Three 0.8 mm motor wires lie in the right rear arm of a folding quadcopter, in a channel that is open below. Design the lid that keeps them in.

Measure from the hinge axis: x outward along the arm, y to the left when looking outward, z up from the arm's lower face.

- Motor cup: 16.3 mm bore up to a ledge at z 1.1, and 15.5 mm above it, at (86.6, −7.6); motor screw heads hang down to z 2.4.
- Channel: 6.4 mm wide on y −7.6 from the cup in to x 36, narrowing to 2.2 mm at x 24, measured at its mouth; the walls lean in by 1° a side going up. The slot keeps that width to x 10, then bends to (2.6, −2.9) and (4.4, 0.3).
- Hinge eye: radius 5.8, to be left free.
- Arm's underside: z 0 out from x 34, rising to z 5.5 at x 26.
- Hull's ledge round the hinge: its top is at z 5.2, and the arm's root swings over it.
- Bosses for 1.4 mm screws: 3 mm across, ending at z 2.4, at x 41 and 71.

The lid carries no thrust or landing load, only the wires' spring. Dry outdoor use; 100,000 a year.

With no load to carry, this is a thin lid: 1.1 mm of ABS, moulded, following the step in the arm's underside.

It sits between the channel's walls with 0.12 mm of play a side. The walls locate it, and its face ends flush with the arm. It runs into the narrow slot as far as the hinge eye, so the wires are covered until they reach the hinge.

Round each screw it thickens to 2.4 mm and meets the arm's boss. The 3 mm head recess is 1.3 mm deep and leaves 1.1 mm under the head. In the cup the lid stays 1.1 mm thick, 1.3 mm below the motor's screw heads.

The rim in the cup has a flat 7.65 mm beyond the motor axis, which leaves room for the stub of the mould's gate.

Two screws keep assembly short. The price is an end that reaches 23 mm past the outer screw and is steadied only by its fit, so it should be checked for rattle.

The other end is weaker, and the screws alone are not enough for it. The tongue in the slot reaches 37 mm past the inner screw, and without a bond nothing holds it up. Its last 19 mm are 1.9 mm wide and 1.1 mm thick; in ABS of 2300 N/mm², less than 0.07 N at the tip would then bend them by 0.3 mm. That is all the room over the hull's ledge, so the wires' spring could make a loose tongue rub or catch as the arm folds. At assembly it is therefore bonded to both walls of the slot at about x 8, with neutral-cure silicone pressed into the gap over 2 mm a side, which can be cut when a motor is changed.

The bond has 2 × 2 × 1.1 = 4.4 mm² in shear and is 0.12 mm thick. With a shear modulus of about 0.3 N/mm², it gives by 0.07 × 0.12 / (0.3 × 4.4) = 0.006 mm under that force. With the bending and the leverage of the 4 mm of tongue past it, the tip sinks by about 0.03 mm, a tenth of the room.

The price is a wait in assembly. What squeezes out must be wiped flush, as the ledge passes under it too, and the tongue held flush with the arm until the silicone has set; only then does the arm go on its hinge.

CAD program (FreeCAD, mm):

```python
"""Rear cover right. Its tongue is bonded to the slot's walls with silicone, at about x 8."""

import math
import FreeCAD as App
import Part
from FreeCAD import Vector

DRAFT = 1.0
SLIGHT = 0.6
SMALL_CLEAR = 1.7
SMALL_HEAD_ROOM = 3.0

MOTOR = (86.6, 7.6)  # along and across the arm
RAMP = (26, 34)  # where the underside drops from the root to the full depth
SCREWS = (41, 71)  # of the cover
# the narrow way of the wires through the root, from the trailing flank round the eye to the leading flank
SLOT = ((24, 8.8), (9.6, 8.8, 5), (2.6, 2.9), (4.4, -0.3), (10.6, 6.4, 3), (24, 6.4))
ARM_HALF = 4.3
ARM_WALL = 1.1
ROOT_Z = 5.5
ARM_TOP = 11.5
CUP_D = 18.5
COVER_SEAT = (1.3, 2.4)  # under the screw head, under the arm's boss
EYE_R = 5.75


def slope(degrees):
    return math.tan(math.radians(degrees))


def outline(corners, at=0.0, grow=0.0):
    """The wire through corners (x, y, radius), moved outward by grow, at a height."""
    spots = [Vector(c[0], c[1], at) for c in corners]
    hand = math.copysign(1, sum(a.cross(b).z for a, b in zip(spots, spots[1:] + spots[:1])))
    bends = []
    for k, spot in enumerate(spots):
        come = (spot - spots[k - 1]).normalize()
        go = (spots[(k + 1) % len(spots)] - spot).normalize()
        here = spot + (come + go).cross(Vector(0, 0, hand)) * (grow / (1 + come.dot(go)))
        r = corners[k][2] if len(corners[k]) > 2 else 0
        if r:
            r = max(r + grow * math.copysign(1, hand * come.cross(go).z), 0.2)
            half = math.acos(come.dot(go)) / 2
            middle = here + (go - come).normalize() * (r / math.cos(half) - r)
            bends.append([here - come * (r * math.tan(half)), middle, here + go * (r * math.tan(half))])
        else:
            bends.append([here])
    edges = []
    for bend, after in zip(bends, bends[1:] + bends[:1]):
        if len(bend) == 3:
            edges.append(Part.Arc(*bend).toShape())
        edges.append(Part.LineSegment(bend[-1], after[0]).toShape())
    return Part.Wire(edges)


def prism(corners, start, end, draft=DRAFT, grow=0.0):
    """An outline drawn from start to end, narrowing by the draft."""
    first = outline(corners, start, grow)
    last = outline(corners, end, grow - abs(end - start) * slope(draft))
    return Part.makeLoft([first, last], True, True)


def peg(at, d, start, end, draft=SLIGHT):
    """A boss or core pin, d across at start, narrowing toward end."""
    foot = Vector(at[0], at[1], start)
    long = end - start
    if draft:
        return Part.makeCone(d / 2, d / 2 - long * slope(draft), long, foot)
    return Part.makeCylinder(d / 2, long, foot)


def under_arm(lift=0.0):
    """All that lies under the arm's lower edge."""
    a, b = (u + 0.4 * lift for u in RAMP)
    corners = [(-40, ROOT_Z + lift), (a, ROOT_Z + lift), (b, lift), (130, lift), (130, -60), (-40, -60)]
    points = [Vector(x, -50, z) for x, z in corners]
    return Part.Face(Part.makePolygon(points + points[:1])).extrude(Vector(0, 100, 0))


def arm_room(clear=0.0):
    """The channel under the arm. It narrows to a slot in the root, which bears the loads of the stops."""
    trail, lead = (MOTOR[1] + way * (ARM_HALF - ARM_WALL) for way in (1, -1))
    wide = RAMP[1] + 2
    corners = [(wide, trail), *SLOT, (wide, lead), (MOTOR[0], lead), (MOTOR[0], trail)]
    return prism(corners, -1, ARM_TOP - ARM_WALL, DRAFT, -clear)


def cover_end():
    """A flat that leaves room for the gate's vestige."""
    return MOTOR[0] + CUP_D / 2 - ARM_WALL - 0.5


def arm_cover():
    """Sunk between the arm's walls."""
    cover = arm_room(0.12).fuse(peg(MOTOR, CUP_D - 2 * ARM_WALL - 0.24, -1, 2, 0))
    cover = cover.common(under_arm(ARM_WALL))
    cover = cover.cut(under_arm())
    cover = cover.cut(peg((0, 0), 2 * EYE_R + 0.6, 0, 20, 0))
    cover = cover.cut(Part.makeBox(130 - cover_end(), 60, 5, Vector(cover_end(), -30, -2)))
    cover = cover.multiFuse([peg((u, MOTOR[1]), SMALL_HEAD_ROOM + 2.1, 0.5, COVER_SEAT[1]) for u in SCREWS])
    for u in SCREWS:
        cover = cover.cut(peg((u, MOTOR[1]), SMALL_HEAD_ROOM, -1, COVER_SEAT[0], 0))
        cover = cover.cut(peg((u, MOTOR[1]), SMALL_CLEAR, 0, 4, 0))
    return cover.removeSplitter()


part = arm_cover()

result = part.mirror(Vector(0, 0, 0), Vector(0, 1, 0))
Part.show(result)
```
